An edge sensor looks down from each front corner of a panel-washing robot, and this part holds it. Make one part for both corners; 400 a year.

Take the sensor's vertical axis as the origin. The sensor has an M12 thread, a 17 mm hexagon below and an 18 mm panel nut above. A horizontal slotted bar, 20 mm wide, runs sideways ahead of it, from 12 to 32 mm in front of the axis. The part fixes to the bar's flat underside with two M5 screws in its centre slot, 22 mm ahead of the axis and 5 and 19 mm inboard. The sensor must stay square to that underside.

The sensor weighs 25 g, but someone will push on it with a hand, say 100 N. It is wet all day.

Everything mounts on one flat face, so a flat plate does the job and needs no bend to keep the sensor square. I laser-cut it from 3 mm 5052 sheet and powder-coat it. Turned over, the same plate fits the other corner.

A hand's 100 N, pulling down, acts 22 mm from the screws, which is 2.2 N m. Their holes leave 24.5 mm of width there, so the stress is 2,200 / (24.5 × 3² / 6) = 60 MPa, and 3 mm is ample.

The front edge is flush with the bar's front face, so nothing projects ahead of it. The sensor's hole is 12.3 mm, with 3.5 mm of metal beyond the thread on the free sides. The two screws sit 14 mm apart, so the plate can't swing. The corners are rounded to 4 mm.

The part in CadQuery (millimetres):

```python
"""Sensor plate. Under the end of the cross bar; the origin is the sensor's axis, and the left one lies the other way up"""

import cadquery as cq

CLEAR = {3: 3.4, 4: 4.5, 5: 5.5, 6: 6.6, 10: 10.5}
SENSOR_D = 12
FRONT_SENSOR, SENSOR_SCREW_Y, SENSOR_PLATE_T = (7, 294), (275, 289), 3  # on the robot, x runs rearward and y outward from its middle: the sensor's x and y, the screws' y; then the thickness
PROFILE_W = 20
BAR_FACE = -25

SENSOR_SCREWS = [(BAR_FACE + PROFILE_W / 2 - FRONT_SENSOR[0], y - FRONT_SENSOR[1]) for y in SENSOR_SCREW_Y]

front, inner, rim = BAR_FACE - FRONT_SENSOR[0], SENSOR_SCREWS[0][1] - 7, SENSOR_D / 2 + 3.5

result = (
    cq.Workplane("XY")
    .moveTo(front, inner)
    .lineTo(rim, inner)
    .lineTo(rim, rim)
    .lineTo(front, rim)
    .close()
    .extrude(SENSOR_PLATE_T)
    .edges("|Z")
    .fillet(4)
    .cut(cq.Workplane("XY").circle(SENSOR_D / 2 + 0.15).extrude(SENSOR_PLATE_T))
    .cut(cq.Workplane("XY").pushPoints(SENSOR_SCREWS).circle(CLEAR[5] / 2).extrude(SENSOR_PLATE_T))
)
```
